Fixed lower half of a concealed door hinge, four to a door; it also stops the door.

- Datum: upright pin axis, and the plane where the two knuckles meet. "Inward" is toward the door's free edge.
- Pin: 4 mm; this knuckle takes the 26 mm below the plane.
- Shut door: inner face of the skin 4.1 mm in front of the axis; inner face of its edge flange 4.2 mm outward.
- Jamb: its flat face lies 6.8 mm inward, and is flat from 12.4 to 36.4 mm behind the axis. A pilot for a #10-32 thread-cutting screw lies 25.4 mm behind the axis, 13 mm below the plane.
- Stop: the door flange's edge swings at 7.85 mm radius and must be caught at about 107 degrees. Allow 2.2 N·m a hinge (100 N on the open door's edge, 87 mm out).
- Earths the door to the frame.
- Indoor; 8,000 a year.

Two things size this leaf: the slit behind the shut door and the push on the open one.

It is stamped from 1.6 mm sheet in a progressive die: pierced, notched, curled round a 4.2 mm bore, bent and cut off. With 1.6 mm its front face clears the door skin by 0.4 mm; 2 mm sheet would rub.

The long leg lies on the jamb, 6.8 mm from the axis. In front of the jamb the same face stands free, and the door flange's edge lands on it at 107 degrees, so no separate stop is needed. There 2,200 N·mm on 26 x 1.6² / 6 = 11.1 mm³ gives about 200 MPa. S355 carries that; DC01, which may yield at 140 MPa, could bend.

One 5.5 mm hole takes the screw. The leg's end corners are cut off at 7 mm. The leaf is zinc-plated rather than painted, so that its bore conducts.

The model, in OpenSCAD:

```openscad
// Frame leaf. The pin's axis is x = y = 0, and the knuckles meet at its top, z = 26.
// Inward is -x, and +y points to the rear.

$fn = 96;

WIDTH = 508;
SHEET = 2;
THIN = 1.5;
CLEAR_10 = 5.5;
JAMB_WIDTH = 20.5;
JAMB_RETURN = 42;
COVER_INSET = 8;
DOOR_X = [407, WIDTH - COVER_INSET];
KNUCKLE_BORE = 4.2;
KNUCKLE = 26;
CURL = 295;
HINGE_Y = THIN + SHEET + KNUCKLE_BORE / 2;
HINGE_X = DOOR_X[1] - HINGE_Y - 0.1;
FRAME_LEAF_T = 1.6;
LEAF_CHAMFER = 7;
HINGE_SCREW_Y = 31;
eps = 0.01;

t = FRAME_LEAF_T;
x = WIDTH - JAMB_WIDTH - t / 2 - HINGE_X;
y = -(KNUCKLE_BORE + t) / 2;
top = JAMB_RETURN - SHEET - HINGE_Y;

// Points of an arc, both ends included.
function arc(r, start, end, centre = [0, 0]) =
    let (n = ceil($fn * abs(end - start) / 360))
    [for (i = [0 : n])
        let (a = start + (end - start) * i / n)
        centre + r * [cos(a), sin(a)]];

// Section of the bent sheet: the curled knuckle, then the folded leaf.
// The inside radius of the fold is one thickness.
module section() {
    bend = [x + 1.5 * t, y + 1.5 * t];
    polygon(concat(
        arc(KNUCKLE_BORE / 2 + t, CURL - 90, -90),
        arc(2 * t, -90, -180, bend),
        [[x - t / 2, top], [x + t / 2, top]],
        arc(t, -180, -90, bend),
        arc(KNUCKLE_BORE / 2, -90, CURL - 90)
    ));
}

// Corner chamfers and screw hole, drawn in (y, z) about mid-height.
module leaf_cuts() {
    for (side = [-1, 1])
        scale([1, side])
            polygon([
                [top - LEAF_CHAMFER - eps, KNUCKLE / 2 + eps],
                [top + eps, KNUCKLE / 2 + eps],
                [top + eps, KNUCKLE / 2 - LEAF_CHAMFER - eps]
            ]);
    translate([HINGE_SCREW_Y - HINGE_Y, 0])
        circle(d = CLEAR_10);
}

difference() {
    linear_extrude(KNUCKLE)
        section();
    translate([x - t / 2 - eps, 0, KNUCKLE / 2])
        rotate([90, 0, 90])
            linear_extrude(t + 2 * eps)
                leaf_cuts();
}
```
